Six clamps hold each of a gantry's two base beams down on a flat steel frame rail. The beam's side has a slot whose mouth is 8.2 mm high, starts 14.9 mm above the rail and has lips 3 mm thick. Two M6 screws, 60 mm apart, go into the rail 14 mm from the beam's side. A moving ram sweeps past, so the clamp must stay within 25 mm of that side, and brackets above limit its height to 25 mm. The worst case is an emergency stop that pushes each clamp's share of the beam sideways with 360 N. With two beams to a machine, 600 clamps are made a year.

To resist 360 N by friction at 0.15, each clamp must press the beam down with 2.4 kN. The clamp is a lever: a lip, 3 mm long and 4.1 mm thick, bears on the slot's lower edge, and a heel 4 mm wide stands on the rail. The underside between them is relieved by 0.5 mm, so the screws pull the beam down instead of just closing the clamp onto the rail.

With the screws 6 mm inside the heel's middle and the lip 21.5 mm from it, two M6 at 9 kN give 18 × 6 / 21.5 = 5 kN at the lip. Over 76 mm of length that shears the lip at only 16 MPa.

The block is 76 by 22 by 19 mm, or 25 mm wide with its lip, milled in one piece from 6061-T6 bar and anodised. Counterbores 6.5 mm deep sink the screws' heads.

The part in FreeCAD (millimetres):

```python
"""Foot clamp."""

import FreeCAD as App
import Part
from FreeCAD import Vector

CLEAR = {3: 3.4, 4: 4.5, 5: 5.5, 6: 6.6}


def both(half, middle=0):
    return [middle - half, middle + half]


SIDE = 80
HALF = SIDE / 2
SLOT_PITCH = 42
SLOTS = both(SLOT_PITCH / 2, HALF)
SLOT8_MOUTH, SLOT8_LIP = 8.2, 3
FOOT_CLAMP = (76, 22, 19, 3)  # long, wide, high, corner radius
FOOT_CLAMP_LIP = SLOTS[0] - SLOT8_MOUTH / 2
FOOT_CLAMP_HEEL, FOOT_CLAMP_DRAW = 18, 0.5  # it stands on heel and lip, so that its screws pull the beam down
FOOT_CLAMP_HOLES = [(x, 14) for x in both(30)]
FOOT_CLAMP_CBORE = (11, 6.5)  # diameter, depth


def block(xs, ys, zs):
    return Part.makeBox(xs[1] - xs[0], ys[1] - ys[0], zs[1] - zs[0], Vector(xs[0], ys[0], zs[0]))


length, width, height, radius = FOOT_CLAMP
part = block(both(length / 2), (0, width), (0, height))
corners = [e for e in part.Edges
           if abs(e.CenterOfMass.y - width) < 1e-6 and abs(e.CenterOfMass.z - height / 2) < 1e-6]
part = part.makeFillet(radius, corners)
part = part.fuse(block(both(length / 2), (-SLOT8_LIP, 0), (FOOT_CLAMP_LIP, height))).removeSplitter()
part = part.cut(block(both(length / 2), (0, FOOT_CLAMP_HEEL), (0, FOOT_CLAMP_DRAW)))

cbore_d, cbore_depth = FOOT_CLAMP_CBORE
for x, y in FOOT_CLAMP_HOLES:
    part = part.cut(Part.makeCylinder(CLEAR[6] / 2, height, Vector(x, y, 0)))
    part = part.cut(Part.makeCylinder(cbore_d / 2, cbore_depth, Vector(x, y, height - cbore_depth)))

result = part.removeSplitter()
Part.show(result)
```
